- Job: carries a robot's wrist and its two motors.
- Datum: the root joint's face, on the roll axis; x forward, y sideways.
- Root ring: 140 bore, six M8 threads on a 166 circle, one 6 mm pin.
- Bend axis: along y at x = 437. Reducer on the −y side: 86 body, 107 flange seated at y = −60, twelve M4 screws and one 4 mm pin on a 97 circle. Bearing on the +y side: 68 outside, y = 53 to 68.
- The wrist between them is 100 wide. Folded back, it reaches 118 behind the bend axis.
- Motors: 60 square, 110 long, lying across, on plates 112 × 68 × 4.76, each with four M4 screws 94 × 48 apart. One faces −y at x = 232, the other +y at x = 127.
- Lead connector at x = 57, reached from −y, on two M5 screws 42 apart.
- A belt cover, 22 high, on each side: nine M4 screws, eight of them at x = 32, 157, 277 and 382, z = ±42, and one at z = 0, x = 495 on the −y side and 479 on the +y side.
- Zeroing gauge: a 4 mm hole, 6 deep, up into the +y cheek from below, at x = 437, y = 61.
- A fixed wall stands 100 from the roll axis.
- Load: 1,550 N crosswise at x = 632. Low mass matters.
- 150 a year.

Low mass and a hollow full of motors point to a cored aluminium casting, and 150 a year pays for its pattern. One core forms the inside. Above and below, the walls are about 8 mm near either end and 11 mm midway; they are 16 mm at the sides, where motors, reducer and covers need machined faces, 136 mm apart. The thickening midway does no work, since the root bears a larger moment with thinner walls: the outside bulges there and the core doesn't. It averages about 2 mm over 290 × 104 mm, above and below, which is 0.3 kg. Low mass matters, so the core must be changed to bulge with the outside.

The front is a fork with 104 mm between its cheeks, 2 mm clear of the wrist on each side. Its slot reaches 130 mm behind the bend axis, so the folded wrist clears its floor by 12 mm on the centre line. Reducer seat and bearing seat are bored in one clamping, because they share an axis.

Each motor has an opening and a 4.76 mm deep pocket that takes its plate flush. A 56 mm square window gives access to the connector.

At the root, a 4 mm spigot centres the joint. The load's moment is 1,550 × 0.632 = 980 N m, which puts 4 × 980 / (6 × 0.166) = 3.9 kN on the worst M8 screw.

CAD program (FreeCAD, mm):

```python
"""Forearm. Here x starts 313 mm behind the root joint's face: that face is at x = 313, the bend axis at x = 750."""

import math
import FreeCAD as App
import Part
from FreeCAD import Vector

FOREARM_LENGTH = 750
X, Y, Z = Vector(1, 0, 0), Vector(0, 1, 0), Vector(0, 0, 1)


def point(axis, u, v, w):
    """The point at u, v in a sketch across that axis, w along it."""
    return Vector(*{"x": (w, u, v), "y": (u, w, v), "z": (u, v, w)}[axis])


def polar(d, count, first=0, centre=(0, 0)):
    turns = [math.radians(first + 360 * k / count) for k in range(count)]
    return [(centre[0] + d / 2 * math.cos(t), centre[1] + d / 2 * math.sin(t)) for t in turns]


def corners(*spots):
    """An outline from its corners (u, v, radius), anticlockwise. An outline is the list of circles that it wraps; hollow ones are negative."""
    circles = []
    for before, (u, v, r), after in zip(spots[-1:] + spots[:-1], spots, spots[1:] + spots[:1]):
        a, b = (Vector(p[0] - u, p[1] - v, 0).normalize() for p in (before, after))
        centre = Vector(u, v, 0) + (a + b) * (r / abs(a.cross(b).z))
        circles.append((centre.x, centre.y, math.copysign(r, b.cross(a).z)))
    return circles


def oblong(u0, u1, v0, v1, r):
    return corners((u0, v0, r), (u1, v0, r), (u1, v1, r), (u0, v1, r))


def rim(circles, axis="z", w=0):
    """The outline as a wire of arcs and their tangents."""
    ways = [math.atan2(b[1] - a[1], b[0] - a[0]) - math.acos((a[2] - b[2]) / math.dist(a[:2], b[:2])) for a, b in zip(circles, circles[1:] + circles[:1])]
    on = lambda c, t: point(axis, c[0] + c[2] * math.cos(t), c[1] + c[2] * math.sin(t), w)
    edges = []
    for k, c in enumerate(circles):
        sweep = (ways[k] - ways[k - 1]) % math.tau if c[2] > 0 else -((ways[k - 1] - ways[k]) % math.tau)
        if c[2]:
            edges.append(Part.Arc(on(c, ways[k - 1]), on(c, ways[k - 1] + sweep / 2), on(c, ways[k])).toShape())
        edges.append(Part.LineSegment(on(c, ways[k]), on(circles[(k + 1) % len(circles)], ways[k])).toShape())
    return Part.Wire(edges)


def slab(outline, axis, start, end):
    """The outline drawn along an axis."""
    return Part.Face(rim(outline, axis, start)).extrude(point(axis, 0, 0, end - start))


def lofted(axis, sections, ruled=False):
    """A body through sections (w, outline)."""
    return Part.makeLoft([rim(outline, axis, w) for w, outline in sections], True, ruled, False, 8)


def facing(at, way, x_way):
    """The place of a piece whose z looks that way."""
    return App.Placement(at, App.Rotation(x_way, way.cross(x_way), way, "ZXY"))


def upright(axis, centre=(0, 0)):
    """The place of a round piece that stands along an axis."""
    return facing(point(axis, *centre, 0), point(axis, 0, 0, 1), point(axis, 1, 0, 0))


def turned(profile, place):
    """A round piece about the z of its place, from its corners (r, w) or (r, w, radius)."""
    section = Part.Face(rim(corners(*[(*p, 0)[:3] for p in profile]), "y"))
    solid = section.revolve(Vector(0, 0, 0), Z, 360)
    solid.Placement = place
    return solid


def peg(d, axis, start, end, centre=(0, 0)):
    return Part.makeCylinder(d / 2, abs(end - start), point(axis, *centre, start), point(axis, 0, 0, end - start))


PITCH = {3: 0.5, 4: 0.7, 5: 0.8, 6: 1, 8: 1.25, 10: 1.5, 12: 1.75, 16: 2}
TAP_DRILL = {3: 2.5, 4: 3.3, 5: 4.2, 6: 5, 8: 6.8, 10: 8.5, 12: 10.2, 16: 14}
CLEARANCE = {3: 3.4, 4: 4.5, 5: 5.5, 6: 6.6, 8: 9, 10: 11, 12: 13.5, 16: 18}
STOCK = 2.5  # left on castings where they are machined
PILOT_PLAY = 0.08
TIGHT = 0.02


def hole(at, way, d, depth, thread=0):
    """A hole at full diameter to depth; with a thread, d is the thread's size."""
    drill = TAP_DRILL[d] if thread else d
    mouth = [(d / 2, 0), (d / 2, thread), (drill / 2, thread)] if thread else [(d / 2, 0)]
    place = App.Placement(at, App.Rotation(Z, way))
    return turned([(0, 0), *mouth, (drill / 2, depth), (0, depth + 0.3 * drill)], place)


def tapped(at, way, size, thread):
    return hole(at, way, size, thread + 2 * PITCH[size], thread)


def seat(axis, centre, d, start, floor, lead=0, island=0):
    """A round seat or face, cut along an axis from start down to its floor, with a lead-in chamfer at its mouth. An island is a spigot that is left standing."""
    r, down = d / 2, math.copysign(lead, floor - start)
    mouth = [(r + lead, start), (r, start + down)] if lead else [(r, start)]
    return turned([(island / 2, start), *mouth, (r, floor), (island / 2, floor)], upright(axis, centre))


def screw_threads(size, length, axis, level, way, spots, grip, frame=App.Placement()):
    """The tapped holes of socket screws whose heads bear at level and point one way (1 or -1) along an axis, through grip and into a thread."""
    along = frame.Rotation.multVec(point(axis, 0, 0, way))
    thread = math.ceil(length - grip + 2 * PITCH[size])
    return [tapped(frame.multVec(point(axis, u, v, level + way * grip)), along, size, thread) for u, v in spots]


DOWEL_LENGTH, GAUGE_HOLE = {4: 10, 6: 14, 10: 24}, (4, 6)


def dowel_hole(d, level, side, circle, angle, frame):
    """The hole of a diamond pin across the joint face at level, to one side (1 or -1) along the frame's z."""
    face = frame * App.Placement(Vector(0, 0, 0), App.Rotation(Z, angle))
    return hole(face.multVec(Vector(circle / 2, 0, level)), face.Rotation.multVec(Z * side), d, DOWEL_LENGTH[d] / 2 + 1)


# high-torque strain wave reducer size 25
J5_REDUCER_BODY, J5_REDUCER_FLANGE, J5_REDUCER_FLANGE_FROM = 86, 107, 38
FORK_SIDE, FORK_GAP, MOTOR_PLATE = 68, 52, 4.76
J5_MOTOR_X = 545
J6_MOTOR_X = 440
J5_OUTPUT_Y = -22
J5_AT = facing(Vector(FOREARM_LENGTH, J5_OUTPUT_Y, 0), Y * -1, X)
J5_MOTOR_AT = facing(Vector(J5_MOTOR_X, MOTOR_PLATE - FORK_SIDE, 0), Y * -1, X * -1)
J6_MOTOR_AT = facing(Vector(J6_MOTOR_X, FORK_SIDE - MOTOR_PLATE, 0), Y, X * -1)
J5_CASE_SCREWS = screw_threads(4, 12, "z", J5_REDUCER_FLANGE_FROM + 4, -1, polar(97, 12, 15), 4, J5_AT)
J5_CASE_DOWEL = dowel_hole(4, J5_REDUCER_FLANGE_FROM, -1, 97, 180, J5_AT)
FORK_BEARING = (40, 68, 15)
BLOCK_FOOT = 4
RING_FRONT, ROOT_FLANGE, ROOT_PILOT, FORK_ROOT = 313, 184, 140, 620
WRIST_CENTRE = (FOREARM_LENGTH, 0)
NEAR_CHEEK = 64
FAR_CHEEK = 48
LIP = 48
LIP_THICKNESS = 5
RING_AT = facing(Vector(0, 0, 0), X, Z)
ROOT_GRIP = 10
ROOT_SPOTS = polar(166, 6)
ROOT_SCREWS = [hole(point("x", u, v, RING_FRONT), X, CLEARANCE[8], ROOT_GRIP + 0.5) for u, v in ROOT_SPOTS]
ROOT_DOWEL = dowel_hole(6, RING_FRONT, 1, 166, 0, RING_AT)
SERVICE_WINDOW = oblong(352, 408, -28, 28, 8)
WRIST_BLOCK_AT = facing(Vector(370, 46, 0), Y * -1, X)
WRIST_BLOCK_SCREWS = screw_threads(5, 12, "z", BLOCK_FOOT, -1, polar(42, 2, 90), BLOCK_FOOT, WRIST_BLOCK_AT)
PLATE_SLOTS = [(u, v) for u in (-47, 47) for v in (-24, 24)]
J5_PLATE_SCREWS = screw_threads(4, 10, "z", MOTOR_PLATE, -1, PLATE_SLOTS, MOTOR_PLATE, J5_MOTOR_AT)
J6_PLATE_SCREWS = screw_threads(4, 10, "z", MOTOR_PLATE, -1, PLATE_SLOTS, MOTOR_PLATE, J6_MOTOR_AT)
COVER_SPOTS = [(x, z) for x in (345, 470, 590, 695) for z in (-42, 42)]
NEAR_COVER_SCREWS = screw_threads(4, 12, "y", -FORK_SIDE - LIP_THICKNESS, 1, COVER_SPOTS + [(FOREARM_LENGTH + NEAR_CHEEK - 6, 0)], LIP_THICKNESS)
FAR_COVER_SCREWS = screw_threads(4, 12, "y", FORK_SIDE + LIP_THICKNESS, -1, COVER_SPOTS + [(FOREARM_LENGTH + FAR_CHEEK - 6, 0)], LIP_THICKNESS)
# one of a pair across a joint; it is drilled from 1 mm outside the round cheek
ZERO_HOLE = hole(Vector(FOREARM_LENGTH, FORK_SIDE - 7, -FAR_CHEEK - 1), Z, GAUGE_HOLE[0], GAUGE_HOLE[1] + 1)


def lip_outline(cheek):
    """The outline of a side cover, and of its pad on the forearm."""
    rear = [(346, LIP - 10, 10), (346, 10 - LIP, 10)]
    return rear + ([(672, -LIP - 40, -40), (*WRIST_CENTRE, cheek), (672, LIP + 40, -40)] if cheek > LIP else [(*WRIST_CENTRE, cheek)])


def forearm_section(y, z, r):
    """A full section, crowned above and below so that it draws from the sand."""
    return corners((-y, -z + 5, r), (0, -z, 150), (y, -z + 5, r), (y, z - 5, r), (0, z, 150), (-y, z - 5, r))


FOREARM_CUTS = [
    *[slab(oblong(331, 830, -75, 75, 10), "y", s * (FORK_SIDE + 10), s * FORK_SIDE) for s in (-1, 1)],
    *[slab(oblong(x - 58, x + 58, -35, 35, 7), "y", s * FORK_SIDE, s * (FORK_SIDE - MOTOR_PLATE)) for x, s in ((J5_MOTOR_X, -1), (J6_MOTOR_X, 1))],
    seat("y", WRIST_CENTRE, J5_REDUCER_FLANGE + 1, -FORK_SIDE, J5_OUTPUT_Y - J5_REDUCER_FLANGE_FROM),
    seat("y", WRIST_CENTRE, J5_REDUCER_BODY, J5_OUTPUT_Y - J5_REDUCER_FLANGE_FROM, 1 - FORK_GAP, 0.5),
    seat("y", WRIST_CENTRE, FORK_BEARING[1] - 0.4, FORK_SIDE, FORK_GAP - 1, 0.7),
    seat("y", WRIST_CENTRE, FORK_BEARING[1] - TIGHT, FORK_GAP - 1, FORK_SIDE + 1),  # bored in line with the reducer's seat, from its side
    seat("x", (0, 0), ROOT_FLANGE + 10, RING_FRONT - 9, RING_FRONT - 4),
    seat("x", (0, 0), ROOT_FLANGE + 10, RING_FRONT - 4, RING_FRONT, island=ROOT_PILOT - PILOT_PLAY),
]
FOREARM_HOLES = [
    *ROOT_SCREWS, *J5_CASE_SCREWS, *J5_PLATE_SCREWS, *J6_PLATE_SCREWS, *NEAR_COVER_SCREWS, *FAR_COVER_SCREWS,
    *WRIST_BLOCK_SCREWS, ROOT_DOWEL, J5_CASE_DOWEL, ZERO_HOLE,
]


def forearm_body():
    body = turned([(0, RING_FRONT - 8), (ROOT_FLANGE / 2, RING_FRONT - 6), (ROOT_FLANGE / 2, 328, 3), (76, 330, 10), (60, 350), (0, 350)], upright("x"))
    body = body.fuse(lofted("x", [(329, forearm_section(67, 68, 40)), (FORK_ROOT, forearm_section(66, 61, 32)), (FOREARM_LENGTH - 2, forearm_section(66, 49, 18))]))
    for s, cheek in ((-1, NEAR_CHEEK), (1, FAR_CHEEK)):
        body = body.fuse(slab(lip_outline(cheek), "y", s * 40, s * (FORK_SIDE + STOCK)))
    return body.removeSplitter()


def fork_slot():
    return slab(corners((FORK_ROOT, -FORK_GAP, 46), (850, -FORK_GAP, 3), (850, FORK_GAP, 3), (FORK_ROOT, FORK_GAP, 46)), "z", -90, 90)


def forearm_room():
    room = lofted("x", [(RING_FRONT - 12, forearm_section(52, 60, 34)), (FORK_ROOT - 12, forearm_section(52, 54, 30))], True)
    for x, s in ((J5_MOTOR_X, -1), (J6_MOTOR_X, 1)):
        room = room.fuse([slab(oblong(x - 39, x + 39, -32.5, 32.5, 5), "y", s * 40, s * 80), slab(oblong(x - 52, x, -10, 10, 5), "y", s * 40, s * 80)])  # the notch lets the leads pass
    room = room.fuse(slab(SERVICE_WINDOW, "y", -40, -80)).removeSplitter()
    block = slab(oblong(-16, 16, -28, 28, 6), "z", -10, 0)
    block.Placement = WRIST_BLOCK_AT
    return room.cut(block)


def forearm_casting():
    casting = forearm_body()
    casting = casting.cut([fork_slot(), forearm_room(), peg(J5_REDUCER_BODY - 5, "y", -80, -40, WRIST_CENTRE), peg(FORK_BEARING[1] - 5, "y", 40, 80, WRIST_CENTRE)])
    return casting.cut([slab([(u, v, 7.5), (1.3 * u, 1.3 * v, 7.5)], "x", RING_FRONT + ROOT_GRIP, 352) for u, v in ROOT_SPOTS])


piece = forearm_casting()
for solid in FOREARM_CUTS:
    piece = piece.cut(solid)
piece = piece.cut(FOREARM_HOLES)

result = piece.removeSplitter()
Part.show(result)
```
